Both arms of a small walking robot, about 4 g each, hang on this rod, which must turn freely and float 5.85 mm to either side as the figure sways. Measured from the robot's centre, it runs in two guides with 2.1 mm bores at 7 to 9 mm on each side, passes 3 mm holes in the torso walls at 21.5 mm, by whose tops the torso shell and the head hang on it, and carries at each end a hub with a 1.62 mm bore that occupies 27.5 to 31.75 mm and must neither turn on it nor creep inward. It is slid through both guides from one side once its ends are finished, must not stand out beyond the hubs, shows between torso and arms, and is needed 100,000 times a year.

The guides set the diameter: 2 mm wire leaves 0.1 mm in their bores, enough to turn and float freely.

C10C wire is cut to about 61 mm and both ends are reduced to about 1.65 mm in the header, which lengthens the rod to 63.5 mm, so no metal is turned away. The steps lie 27.5 mm from the centre. Each hub is driven up to its step, which fixes the distance between the arms without a gauge.

A fine knurl is then rolled on the ends, which raises its crests to 1.7 mm. In a 1.62 mm bore that is 0.08 mm of interference, which stops the hubs from turning. Since the ends are thinner than the rod, they still pass the guides.

A 0.2 mm lead at each tip starts the hub straight. The rod ends flush with the hubs. It is nickel plated, because it is seen and rubs in its guides and in the torso walls.

The model, in FreeCAD:

```python
"""Shoulder rod."""

import FreeCAD as App
import Part
from FreeCAD import Vector

ROD_D, ROD_L = 2, 63.5  # the rod lies loose: it turns and floats sideways, and the arms swing with the gait
ROD_END_D = 1.7  # knurled ends, which pass the leg guides; each cap is driven up to the step
ARM_X = 27.8
CAP_LIP_H = 0.3
LEAD_IN = 0.2
ROD_STEP = ARM_X - CAP_LIP_H


def rod_profile():
    end = [(ROD_D / 2, ROD_STEP), (ROD_END_D / 2, ROD_STEP), (ROD_END_D / 2, ROD_L / 2 - LEAD_IN), (ROD_END_D / 2 - LEAD_IN, ROD_L / 2), (0, ROD_L / 2)]
    return [(r, -z) for r, z in end[::-1]] + end


profile = rod_profile()

points = [Vector(r, 0, z) for r, z in profile]
face = Part.Face(Part.makePolygon(points + points[:1]))
body = face.revolve(Vector(0, 0, 0), Vector(0, 0, 1), 360)

result = body
Part.show(result)
```
